A feed roller that draws foil into a sealing machine needs a core to carry its rubber sleeve, 20 mm in outside diameter and 50 mm long, and to join it to a stepper motor. Along the axis from the middle of the sleeve, the frame's plates have their inner faces at ±51 mm; the motor's 5 mm shaft comes in from the right as far as +33, with a flat from +48 to +33 that lies 2 mm from the axis, and on the left a plain bush of 6 mm bore sits from −58 to −64, behind a 9 mm hole in the frame. An idle roller presses on the sleeve with 13.5 N, no coupling fits between motor and roller, and 300 are made each year.

As there is no room for a coupling, the core takes the motor's shaft itself. A reamed 5 mm bore, 20 mm deep, holds 17 mm of the shaft and centres the roller on it. An M3 set screw at +41, near the middle of the flat, carries the torque. It is outside the sleeve, so the fitter can reach it.

The 14 mm diameter suits that screw: from the flat, 2 mm off the axis, a 5 mm screw ends flush with the surface at 7 mm. 

On the left the core steps down to a journal of 5.95 mm, which runs in the bush and ends flush with it. With half the load, its root sees 6.75 N × 11 mm / 20.7 mm³ = 3.6 MPa. The thick part is 100 mm long, 1 mm clear of the frame at each end.

I use bright bar of 303 stainless, which turns cleanly; its 14 mm outside stays as bought.

The part in build123d (millimetres):

```python
"""Roller core."""

from build123d import *

PLATE = 6
JOURNAL_D = 6
INNER, OUTER = 51, 51 + PLATE  # faces of the side plates
ROLLER_CORE = 14
ROLLER_BORE = 20
SET_SCREW_X = 41
X, Y, Z = Vector(1, 0, 0), Vector(0, 1, 0), Vector(0, 0, 1)
LOW, HIGH = (Align.CENTER, Align.CENTER, Align.MIN), (Align.CENTER, Align.CENTER, Align.MAX)


def on(x, y, z, out=Z, along=None):
    """A place whose z axis points along out."""
    return Location(Plane((x, y, z), x_dir=along or (Y if abs(out.X) else X), z_dir=out))


def rounds(*steps):
    """Cylinders on the z axis: diameter, from, to."""
    for d, low, high in steps:
        with Locations((0, 0, low)):
            Cylinder(d / 2, high - low, align=LOW)


def bores(d, depth, places):
    with Locations(*places):
        Cylinder(d / 2, depth, align=HIGH, mode=Mode.SUBTRACT)


ROLLER = [(JOURNAL_D - 0.05, -OUTER - PLATE - 1, 1 - INNER), (ROLLER_CORE, 1 - INNER, INNER - 1)]

with BuildPart() as core:
    rounds(*ROLLER)
    bores(5, ROLLER_BORE, [(0, 0, INNER - 1)])  # the motor's D shaft
    bores(4.8, ROLLER_BORE + 1, [(0, 0, INNER - 1)])
    bores(3, ROLLER_CORE / 2, [on(ROLLER_CORE / 2, 0, SET_SCREW_X, X)])

result = core.part
```
